- Keeps a damper's lower eye on its pin, at the side of a rover's joint.
- Pin: 7.94 mm journal that ends 0.4 mm beyond the eye's play-free width; M4 thread in its end, 9 mm deep.
- Eye: 16 mm outside, 10 mm wide. It must stay free to turn.
- The damper's tube is thicker than the eye. It is 18 mm in diameter, centred on the eye's width, and begins 11 mm from the pin's axis.
- A tyre passes as near as 25 mm to the pin's axis.
- Load: only knocks and brushwood along the pin, say 200 N.
- Low down between the wheels, in mud and water.
- It comes off whenever a damper is changed.
- 100 a year.

The tube is the awkward neighbour: it stands 4 mm out beyond the eye's face. A plain washer wider than 22 mm would foul it. So the cap starts with a 16 mm neck, 5 mm long, that covers the eye and passes under the tube's end. Only then does it widen to a 26 mm rim, 4 mm thick, which clears the tube by about 1 mm. The rim's 13 mm radius leaves 12 mm to the tyre.

The neck seats on the pin's end and not on the eye, so the eye keeps its 0.4 mm of play however tight the screw is.

One countersunk M4 × 16 screw holds it. Its head lies flush, where nothing catches, and 7 mm of it reaches into the pin. That is plenty for 200 N.

Stainless 303 turns easily and needs no coating in the mud. The cap is turned and parted off, then faced and countersunk from the other side.

CAD program (CadQuery, mm):

```python
"""Strut cap."""

import cadquery as cq

CLEAR = {3: 3.4, 4: 4.5, 5: 5.5, 6: 6.6, 8: 9}
SINK = 2.24  # ISO 10642 head, in diameters
STANDOFF_D = 16
CAP_D = 26
CAP_T = 4
CAP_NECK = 5

neck = (
    cq.Workplane("XY")
    .circle(STANDOFF_D / 2)
    .extrude(CAP_NECK)
    .faces("<Z")
    .edges()
    .chamfer(0.4)
)

cap = (
    cq.Workplane("XY", origin=(0, 0, CAP_NECK))
    .circle(CAP_D / 2)
    .extrude(CAP_T)
    .faces("<Z")
    .edges()
    .chamfer(0.4)
    .faces(">Z")
    .edges()
    .chamfer(0.8)
)

result = (
    neck.union(cap)
    .faces(">Z")
    .workplane(origin=(0, 0, 0))
    .cskHole(CLEAR[4], SINK * 4, 90)
)
```
